- Job: covers the electrics in a soldering robot's base against solder and wire ends. It must come out towards the back while tables and gantry stay in place.
- Datum: middle of the base, x right, y back.
- Side ledges: 4 mm below the base's top, between walls at x = ±315; M3 threads at x = ±308, y = -170, 90 and 255.
- Front ledge: from y = -250; M3 threads at y = -243, x = -250, 0 and 250.
- Two table units stand through it: 124 mm wide, centred at x = ±138, from y = -270 to 245. Foam-topped sills run 3.8 mm below the cover along their sides.
- Rear panel: inner face at y = 298.5; its flange laps the top, with holes at x = ±138, y = 284.
- A tip cleaner screws on at x = -275, y = -18 and 22.
- An earth stud is needed.
- Load: a hand's push, 100 N. 300 a year.

Because the table units stay put, their openings can't be closed windows. They are slots open to the front, 125.6 mm wide, which leave 0.8 mm at each side and let the sheet slide off backwards. Behind them a strip of 50 mm joins the three tongues.

The sheet is aluminium 5052, 4 mm thick to lie flush with the base's top, cut by laser and anodised. It measures 629 x 545.5 mm. If only its ends held the middle tongue, 100 N would bend it by about 5 mm; the sills 3.8 mm below catch it through their foam.

Nine M3 screws are countersunk, so their heads don't catch wire ends. The 4 mm also takes M3 threads for the rear flange and the cleaner, so their screws need no loose nuts above the electrics. A 4 mm hole near the back edge, on the right, takes the earth stud.

The model, in FreeCAD:

```python
"""Deck. Slides out to the back, with the tables and the gantry in place."""

import FreeCAD as App
import Part
from FreeCAD import Vector

HALF = 340                        # half the width of the base
BACK = 300
DECK_T = 4
GAP = 0.5                         # round a cut or folded panel
SIDE_W = 25
SIDE_FRONT = -250
INNER = HALF - SIDE_W
DECK_SIDE_SCREWS, DECK_NOSE_SCREWS = (-170, 90, 255), (-250, 0, 250)
DECK_SCREW_X, DECK_SCREW_Y, DECK_REAR_Y, DECK_SINK, DECK_GAP = INNER - 7, SIDE_FRONT + 7, 284, 6.8, 0.8
TABLE_X = 138
BED_W = 124
BED_BACK = 235
END_T = 10
CLEANER_AT = (-280, 2)
CLEANER_SCREWS = [(5, -20), (5, 20)]
DECK_EARTH = (228, DECK_REAR_Y)
CLEAR = {3: 3.4, 4: 4.5, 5: 5.5, 6: 6.6, 8: 9}
STUD_HOLE = 4


def drill(points, d):
    """Holes through the deck at points (x, y)."""
    return [Part.makeCylinder(d / 2, DECK_T, Vector(x, y, 0)) for x, y in points]


def countersink(points, d, mouth):
    depth = (mouth - d) / 2
    return [Part.makeCone(d / 2, mouth / 2, depth, Vector(x, y, DECK_T - depth)) for x, y in points]


def table_slot(x):
    """A slot open to the front, with its back corners rounded."""
    slot = Part.makeBox(2 * gap, slot_end - front, DECK_T, Vector(x - gap, front, 0))
    corners = [e for e in slot.Edges if e.BoundBox.ZLength > DECK_T / 2 and abs(e.CenterOfMass.y - slot_end) < 0.01]
    return slot.makeFillet(1, corners)


DECK_SCREWS = [(s * DECK_SCREW_X, y) for s in (-1, 1) for y in DECK_SIDE_SCREWS] + [(x, DECK_SCREW_Y) for x in DECK_NOSE_SCREWS]

edge, front, back, gap, slot_end = INNER - GAP, SIDE_FRONT + GAP, BACK - 4, BED_W / 2 + DECK_GAP, BED_BACK + END_T + DECK_GAP
deck = Part.makeBox(2 * edge, back - front, DECK_T, Vector(-edge, front, 0))
deck = deck.cut([table_slot(s * TABLE_X) for s in (-1, 1)])
deck = deck.cut(drill(DECK_SCREWS, CLEAR[3]))
deck = deck.cut(countersink(DECK_SCREWS, CLEAR[3], DECK_SINK))
# tapped M3
deck = deck.cut(drill([(s * TABLE_X, DECK_REAR_Y) for s in (-1, 1)] + [(CLEANER_AT[0] + x, CLEANER_AT[1] + y) for x, y in CLEANER_SCREWS], 3))
deck = deck.cut(drill([DECK_EARTH], STUD_HOLE))

result = deck
Part.show(result)
```
